This valve body routes refrigerant, oil and vacuum between a car, a tank and a compressor. Datum: the outside of a cabinet wall, y negative outward; x from the centreline, z from the body's underside. Eight G1/8 elbows enter through the wall every 36 mm from x −188 to 64, at z 24 for x −188 and 28, otherwise z 10. M6 screws come through at x −134 and 46, z 19. On top stand four solenoid operators, M16 × 1, 30 mm wide, needing chambers 17 mm deep; each pulls 15 N against a 3 N spring. Three switches and a transducer, all G1/8, join them. Press-in check valves, 8.6 mm across and 9.5 mm long, guard the ways of the elbows at x −188 (liquid), −152 (fresh oil), −116 (can) and −8 (recovery); a push-in strainer, also 8.6 mm across, cleans what comes from the car by the elbow at x −80. The tank hose leaves below; a 24 mm long relief valve and a gauge tap face outward. A cover's inside is at y −78.8. The tank side sees 35 bar, the car side 25 bar; evacuation starts only at zero pressure and needs the widest way. Yearly need: 2,000.

Many passages must cross in a small, leak-tight body. Wrought 6061-T6 bar has no casting pores, drills cleanly, and needs no casting tool at 2,000 a year.

The bar is 50.8 × 38.1 mm, sawn to 290 mm. With the relief valve it reaches 74.8 mm from the wall, 4 mm inside the cover.

Four 6 mm galleries are drilled from the ends and plugged. Their mouths are spot-faced 16 mm across, because a sawn end won't seal. Cross passages are 5 mm.

Each operator's chamber ends in a seat raised 1 mm with a 0.4 mm land, so that a soft disc can shut it. Inlet pressure lies over the disc. The recovery orifice is 2 mm, and the pressure bears on part of the land too: over its mean diameter of 2.4 mm, 25 bar gives 11.3 N. With 3 N of spring that makes 14.3 N, only just within the 15 N pull. Charge and oil return use 1.5 mm. The vacuum orifice can be 4 mm because it opens without pressure.

The part in build123d (millimetres):

```python
"""Manifold. Four galleries: the service side, the tank side, the oil return, and the feed of the vacuum and recovery valves, to which all that leaves the car
rises through the strainer. Each solenoid shuts an orifice in a raised seat on the floor of its chamber. The high-pressure switch
stands ahead of the liquid check, with nothing that can be shut between it and the compressor. The drain switch stands on the oil return's
outlet, and so reads the compressor's sump and the separator."""

import math
from build123d import *

UP, DOWN, LEFT, RIGHT, FRONT, REAR = (0, 0, 1), (0, 0, -1), (-1, 0, 0), (1, 0, 0), (0, 1, 0), (0, -1, 0)
CUT = Mode.SUBTRACT
G18 = (9.73, 0.907)
M16F = (16, 1)
M8F = (8, 1)
M3 = (3, 0.5)
M5 = (5, 0.8)
M6 = (6, 1)
RUN_OUT = 2
PORT_DEPTH = 8.5
SPIGOT = 7
CORE_D = {G18: 8.8, M16F: 15, M8F: 7, M3: 2.5, M5: 4.2, M6: 5}
GALLERY_D, GALLERY_POINT, PASSAGE_D, PASSAGE_POINT = 6, 1.8, 5, 0.9
SPOT_D, SPOT_DEPTH = 16, 1  # a plug in a sawn end seals on a spot face, cut with its thread, to Ra 0.8
GLAND_D = 16.8
GLAND_DEPTH = 2.4
CARTRIDGE_THREAD = 9.5
GLAND_MOUTH, GLAND_LEAD = 17.6, 30  # the lead-in that takes the fitted ring, 17.4 across
MANIFOLD_X = (-207, 83)
MANIFOLD_DEPTH = 50.8
MANIFOLD_H = 38.1
LIQUID_X, OIL_X, CAN_X, COMMON_X, VACUUM_X, RECOVERY_X, RETURN_X, SUMP_X = (-188 + 36 * k for k in range(8))
LOW_ROW = 10
HIGH_ROW = 24
CHAMBER = 17
SWITCH_Y, RETURN_Y, GALLERY_Y, FEED_Y, HOSE_Y = -14.5, -19.5, -27, -33, -41
CROWN_LAND, CROWN_H, MANIFOLD_TAPPED = 0.4, 1, 13
PORTS = {LIQUID_X: HIGH_ROW, OIL_X: LOW_ROW, CAN_X: LOW_ROW, COMMON_X: LOW_ROW,
         VACUUM_X: LOW_ROW, RECOVERY_X: LOW_ROW, RETURN_X: HIGH_ROW, SUMP_X: LOW_ROW}
SOLENOIDS = {"charge": (OIL_X, GALLERY_Y), "vacuum": (VACUUM_X, GALLERY_Y), "recovery": (RECOVERY_X, GALLERY_Y), "oil return": (RETURN_X, RETURN_Y)}
ORIFICES = {"charge": 1.5, "vacuum": 4, "recovery": 2, "oil return": 1.5}
SENSORS, TANK_TAP_X = [(LIQUID_X, SWITCH_Y), (CAN_X, GALLERY_Y), (COMMON_X, FEED_Y), (SUMP_X, RETURN_Y)], -168  # high and low switch, transducer, drain switch
INSERT_D = 8.6
INSERT_L = 9.5
LIQUID_SEAT = 19
CHECKS = {LIQUID_X: (REAR, LIQUID_SEAT), OIL_X: (REAR, SPIGOT), RECOVERY_X: (FRONT, SPIGOT), CAN_X: (REAR, SPIGOT)}
STRAINER_Z = 13.5
MANIFOLD_SCREWS = [(x, MANIFOLD_H / 2) for x in (-134, 46)]


def on(point, way=UP, across=None):
    """A place whose z points one way, and whose x points across."""
    return Plane(point, x_dir=across, z_dir=way).location


def block(xs, ys, zs, mode=Mode.ADD):
    with Locations((min(xs), min(ys), min(zs))):
        Box(*(abs(b - a) for a, b in (xs, ys, zs)), align=Align.MIN, mode=mode)


def boss(d, length, *starts, way=UP, mode=Mode.ADD):
    with Locations(*(on(start, way) for start in starts or [(0, 0, 0)])):
        Cylinder(d / 2, length, align=(Align.CENTER, Align.CENTER, Align.MIN), mode=mode)


def drill(d, depth, *starts, way=UP):
    boss(d, depth, *starts, way=way, mode=CUT)


def blind(d, depth, point, start, way):
    """A drilled hole, to the tip of its point."""
    drill(d, depth - point, start, way=way)
    with Locations(on(start, way) * Pos(0, 0, depth - point / 2)):
        Cone(d / 2, 0, point, mode=CUT)


def tap(size, depth, *starts, way=UP):
    """A blind tapped hole, with the tap's run-out below it."""
    drill(size[0], depth, *starts, way=way)
    drill(CORE_D[size], depth + RUN_OUT, *starts, way=way)


def glands(mouths, way, depth=GLAND_DEPTH):
    """The O-ring glands of M16x1 cartridges, with their lead-ins."""
    drill(GLAND_D, depth, *mouths, way=way)
    with Locations(*(on(mouth, way) for mouth in mouths)):
        Cone(GLAND_MOUTH / 2, GLAND_D / 2, (GLAND_MOUTH - GLAND_D) / 2 / math.tan(math.radians(GLAND_LEAD)), align=(Align.CENTER, Align.CENTER, Align.MIN), mode=CUT)


def spot_faces(ports):
    for mouth, way in ports:
        drill(SPOT_D, SPOT_DEPTH, mouth, way=-Vector(way))


MANIFOLD_PLUGS = [*(((MANIFOLD_X[0] + SPOT_DEPTH, y, z), RIGHT) for y, z in ((GALLERY_Y, LOW_ROW), (FEED_Y, HIGH_ROW))),
                  *(((MANIFOLD_X[1] - SPOT_DEPTH, y, z), LEFT) for y, z in ((RETURN_Y, LOW_ROW), (FEED_Y, HIGH_ROW)))]
HOSE_PORT = ((LIQUID_X, HOSE_Y, 0), UP)
RELIEF_PORT, TANK_TAP = (((x, -MANIFOLD_DEPTH, HIGH_ROW), FRONT) for x in (LIQUID_X, TANK_TAP_X))
MANIFOLD_PORTS = [*(((x, 0, z), REAR) for x, z in PORTS.items()), *(((x, y, MANIFOLD_H), DOWN) for x, y in SENSORS), HOSE_PORT, RELIEF_PORT, TANK_TAP]
MANIFOLD_GALLERIES = [abs(end - start[0]) for (start, _), end in zip(MANIFOLD_PLUGS, (COMMON_X + 4, OIL_X, RETURN_X - 4, COMMON_X))]
PORT_ENDS = {LIQUID_X: -LIQUID_SEAT - 2, COMMON_X: FEED_Y - 4, VACUUM_X: GALLERY_Y - 4, RECOVERY_X: GALLERY_Y - 4, RETURN_X: RETURN_Y + 5, SUMP_X: RETURN_Y}
MANIFOLD_PASSAGES = [*(-PORT_ENDS.get(x, GALLERY_Y) for x in PORTS), *(MANIFOLD_H - PORTS[x] for x, _ in SENSORS), HIGH_ROW, *[MANIFOLD_DEPTH + FEED_Y] * 2]
MANIFOLD_CHAMBERS = [(x, y, MANIFOLD_H) for x, y in SOLENOIDS.values()]
INSERT_SEATS = {REAR: ([(x, 0, PORTS[x]) for x in CHECKS if x != LIQUID_X], SPIGOT + INSERT_L), FRONT: ([RELIEF_PORT[0]], MANIFOLD_DEPTH - LIQUID_SEAT),
                DOWN: ([(COMMON_X, FEED_Y, MANIFOLD_H)], MANIFOLD_H - STRAINER_Z)}

with BuildPart() as body:
    block(MANIFOLD_X, (-MANIFOLD_DEPTH, 0), (0, MANIFOLD_H))
    spot_faces(MANIFOLD_PLUGS)
    for (start, way), depth in zip(MANIFOLD_PLUGS, MANIFOLD_GALLERIES):
        blind(GALLERY_D, depth + GALLERY_POINT, GALLERY_POINT, start, way)
    glands(MANIFOLD_CHAMBERS, DOWN)
    for d, depth in ((M16F[0], CARTRIDGE_THREAD), (CORE_D[M16F], CHAMBER + CROWN_H)):
        drill(d, depth, *MANIFOLD_CHAMBERS, way=DOWN)
    for (x, y, z), d in zip(MANIFOLD_CHAMBERS, ORIFICES.values()):
        boss(d + 2 * CROWN_LAND, CROWN_H, (x, y, z - CHAMBER), way=DOWN)
        drill(d, MANIFOLD_H - LOW_ROW, (x, y, z), way=DOWN)
    for (start, way), depth in zip(MANIFOLD_PORTS, MANIFOLD_PASSAGES):
        blind(PASSAGE_D, depth, PASSAGE_POINT, start, way)
    for way, (mouths, depth) in INSERT_SEATS.items():
        drill(INSERT_D, depth, *mouths, way=way)
    for start, way in MANIFOLD_PORTS + MANIFOLD_PLUGS:  # G1/8
        tap(G18, PORT_DEPTH, start, way=way)
    tap(M6, MANIFOLD_TAPPED, *((x, 0, z) for x, z in MANIFOLD_SCREWS), way=REAR)

result = body.part
```
